Inside a diving float a screw drives a piston against the sea. Heights count from the lower face of its bearings, upward.

- Bearings: two, 10 mm bore, 8 mm wide each, from 0 to 16. They take all the thrust, which pushes the screw upward.
- Gear wheel: 10 mm bore, from 16 to 34, with a 3 mm keyway. It must be clamped against the bearings.
- Nut: bronze, Tr10x2, 16 mm long. Its top travels from -78 to -3.
- Below, the screw runs in a 12 mm hole whose bottom comes up to -105 at the highest.
- A cover round the screw, 21 mm in the bore, fills the space from -3 to 0.
- Thrust: 1,700 N in proof, 2,500 N at the drive's peak, with 2.8 N m.
- It must hold its load with the power off.

Yearly need: 6. Greased, inside a dry hull.

With a 2 mm lead on a 9 mm mean diameter, the thread climbs at 4 degrees, less than the friction angle, so the load cannot drive it back. I cut it in 303 stainless, which turns well and runs against bronze.

The thrust goes up through a 14 mm collar, 2.5 mm high, under the bearings. Next to it a relief of 7.2 mm lets the tool run out. This is the weakest section in the path of the thrust: at the peak it carries 61 MPa of compression and 38 MPa of shear, about 90 MPa together. At the top of the stroke 12.5 mm of the nut is still on full thread, and its flanks carry about 10 MPa at 1,700 N.

The bearing journal is ground to 10.009 mm for a light press. The wheel's seat is 9.97 mm, so the wheel slips on over its key. An M8 stud starts 0.5 mm below the wheel's top, so the lock nut clamps wheel and bearings against the collar. The tip ends at -103, chamfered to start the nut.

CAD program (CadQuery, mm):

```python
"""Lead screw."""

import math
import cadquery as cq

SLIP_PLAY = 0.03  # off the shaft; a slip fit, looser than H7/g6
STROKE = 75
GLAND_TOP_Z = -47
FLANGE_H = 6
CROSSHEAD_Z = GLAND_TOP_Z
CROSSHEAD_H = 6
NUT_Z = CROSSHEAD_Z + CROSSHEAD_H
SCREW_D, LEAD, THREAD_DEPTH, FLANK, GROOVE_ROOT = 10, 2, 1.25, 15, 0.6
SCREW_END_Z, RELIEF_D, RELIEF_W, COLLAR_D, COLLAR_H, TIP_CHAMFER = -60, 7.2, 4, 14, 2.5, 1.4
BEARING_W = 8
JOURNAL_D = 10
JOURNAL_PRESS = 0.009
COVER_Z = NUT_Z + FLANGE_H + STROKE
COVER_H = 3
BEARING_Z = COVER_Z + COVER_H
WHEEL_Z = BEARING_Z + 2 * BEARING_W
WHEEL_HUB_H = 10
WHEEL_W = 8
WHEEL_TOP_Z = WHEEL_Z + WHEEL_HUB_H + WHEEL_W
KEY = 3
KEY_LENGTH = 12
KEY_Z = 68
KEY_SUNK = 1.8
STUD_D, STUD_LENGTH, STUD_RELIEF_D, STUD_RELIEF_W = 8, 13, 6.2, 2
JOURNAL_TO, STUD_FROM = 2 * BEARING_W - 0.5, WHEEL_TOP_Z - BEARING_Z - 0.5  # over the collar
SEAT_CHAMFER, STUD_CHAMFER = 0.4, 0.8


def half_section(*corners):
    """The half section of a round piece, from (diameter, height) corners."""
    return cq.Workplane("XZ").polyline([(d / 2, z) for d, z in corners]).close()


def thread_groove(root_d, root_w, mouth_d, z, turns):
    """A trapezoidal groove of whole turns, whose middle starts on +X at height z."""
    mouth_w = root_w + abs(mouth_d - root_d) * math.tan(math.radians(FLANK))
    corners = [(root_d, z - root_w / 2), (mouth_d, z - mouth_w / 2), (mouth_d, z + mouth_w / 2), (root_d, z + root_w / 2)]
    faces = []
    for k in range(turns):
        helices = [
            cq.Wire.makeHelix(LEAD, LEAD, d / 2, center=cq.Vector(0, 0, h + k * LEAD)).Edges()[0]
            for d, h in corners
        ]
        faces += [cq.Face.makeRuledSurface(a, b) for a, b in zip(helices, helices[1:] + helices[:1])]
    for rise in (0, turns * LEAD):
        end = cq.Wire.makePolygon([cq.Vector(d / 2, 0, h + rise) for d, h in corners], close=True)
        faces.append(cq.Face.makeFromWires(end))
    return cq.Workplane(obj=cq.Solid.makeSolid(cq.Shell.makeShell(faces)))


tip, runout = SCREW_END_Z - BEARING_Z, -COLLAR_H - RELIEF_W
journal_d, seat_d, top = JOURNAL_D + JOURNAL_PRESS, JOURNAL_D - SLIP_PLAY, STUD_FROM + STUD_LENGTH
screw = half_section(
    (0, tip), (RELIEF_D, tip), (SCREW_D, tip + TIP_CHAMFER), (SCREW_D, runout), (RELIEF_D, runout), (RELIEF_D, -COLLAR_H), (COLLAR_D, -COLLAR_H),
    (COLLAR_D, 0), (journal_d, 0), (journal_d, JOURNAL_TO), (seat_d, JOURNAL_TO + 0.5),
    (seat_d, STUD_FROM - SEAT_CHAMFER), (seat_d - 2 * SEAT_CHAMFER, STUD_FROM), (STUD_RELIEF_D, STUD_FROM),
    (STUD_RELIEF_D, STUD_FROM + STUD_RELIEF_W), (STUD_D, STUD_FROM + STUD_RELIEF_W),
    (STUD_D, top - STUD_CHAMFER), (STUD_D - 2 * STUD_CHAMFER, top), (0, top),
).revolve(360, (0, 0, 0), (0, 1, 0))

keyway = (
    cq.Workplane("YZ")
    .workplane(offset=JOURNAL_D / 2 - KEY_SUNK)
    .center(0, KEY_Z - BEARING_Z)
    .slot2D(KEY_LENGTH, KEY, 90)
    .extrude(KEY)
)
screw = screw.cut(keyway)

first, last = math.floor(tip / LEAD), math.ceil(runout / LEAD)
groove = thread_groove(SCREW_D - 2 * THREAD_DEPTH, GROOVE_ROOT, SCREW_D + 0.2, first * LEAD, last - first + 1)
screw = screw.cut(groove)

result = screw
```
